Design the piece that carries the torque of a robot joint from its reducer to the next arm link. Heights are measured from the reducer's output face.

- Reducer's output ring: 85 mm across, sixteen M4 threads on a 77 mm circle from 0°.
- Link: its seat lies 11 mm up, in a socket 93 mm across. It has a 30 mm centring hole, and a 7 mm web with six clearance holes for M6 on a 54 mm circle from 30°, and a 4 mm dowel hole on that circle at 0°.
- Motor shaft: 22 mm across, ends 4 mm up and turns at up to 3,100 rpm. The reducer's grease must not escape past it.
- A cable tube with 15 mm ends runs through the middle and turns with this part.
- Peak torque 204 N m, reversing.
- 200 are needed a year.

Everything here is concentric, so it is a turned disc, 89 mm across, with its hole circles drilled on the mill. The link's screws pull on threads in the disc itself, which is why it is 7075-T6.

A 1.5 mm lip fits over the reducer's ring with 0.03 mm of play and centres the disc. A pilot 4 mm high does the same for the link. The M4 heads sink 6 mm, leaving 5 mm under them and a clear face for the link. The M6 threads run through the full 11 mm, and thread locker seals them.

Six M6 screws at about 9 kN, with a friction of 0.15, hold 6 × 9 × 0.15 × 27 = 219 N m. That is little more than the peak, so the reamed dowel hole matters too.

The underside has a 28 mm seat for a lip seal on the shaft. The tube is glued into the 15 mm bore.

The model, in CadQuery:

```python
"""Output flange 25. The reducer's output face, from which the brief measures heights, lies at z = 34."""

import cadquery as cq

CLEAR = 4.5
HEAD_ROOM = 7.5
LEAD_IN = 0.4  # chamfer on seats and spigots
PRESS = 0.02
SLIDE = 0.03
PILOT_HEIGHT = 4
FLANGE_LIP = 1.5
FLANGE_GRIP = 5

out = 34
spline, spline_pcd, spline_n = 85, 77, 16
flange = 11
pilot_d = 30
link_pcd, link_n, link_from, link_m = 54, 6, 30, 6
dowel = 4
nose_seal = (22, 28, 4)
tail = (15, 24, 5)
face = out + flange
nose = out + nose_seal[2]  # the rotor shaft ends in a seal in the output flange

c, r, top, pilot = LEAD_IN, spline / 2 + 2, face + PILOT_HEIGHT, pilot_d / 2 - SLIDE / 2
bore = tail[0] / 2
seal = nose_seal[1] / 2
seat = spline / 2 + SLIDE / 2
lip = out - FLANGE_LIP

output_flange_profile = [
    (bore, nose + 0.7),
    (bore + 0.2, nose + 0.5),
    (seal, nose + 0.5),
    (seal, out + c),
    (seal + c, out),
    (seat, out),
    (seat, lip + c),
    (seat + c, lip),
    (r, lip),
    (r, face - c),
    (r - c, face),
    (pilot, face),
    (pilot, top - c),
    (pilot - c, top),
    (bore + c, top),
    (bore, top - c),
]

body = (
    cq.Workplane("XZ")
    .polyline(output_flange_profile)
    .close()
    .revolve(360, (0, 0), (0, 1))
)

result = (
    body.copyWorkplane(cq.Workplane("XY", origin=(0, 0, face)))
    # spline screws
    .polarArray(spline_pcd / 2, 0, 360, spline_n)
    .cboreHole(CLEAR, HEAD_ROOM, flange - FLANGE_GRIP)
    # link screws
    .polarArray(link_pcd / 2, link_from, 360, link_n)
    .hole(link_m)
    # dowel
    .pushPoints([(link_pcd / 2, 0)])
    .hole(dowel - PRESS)
)
```
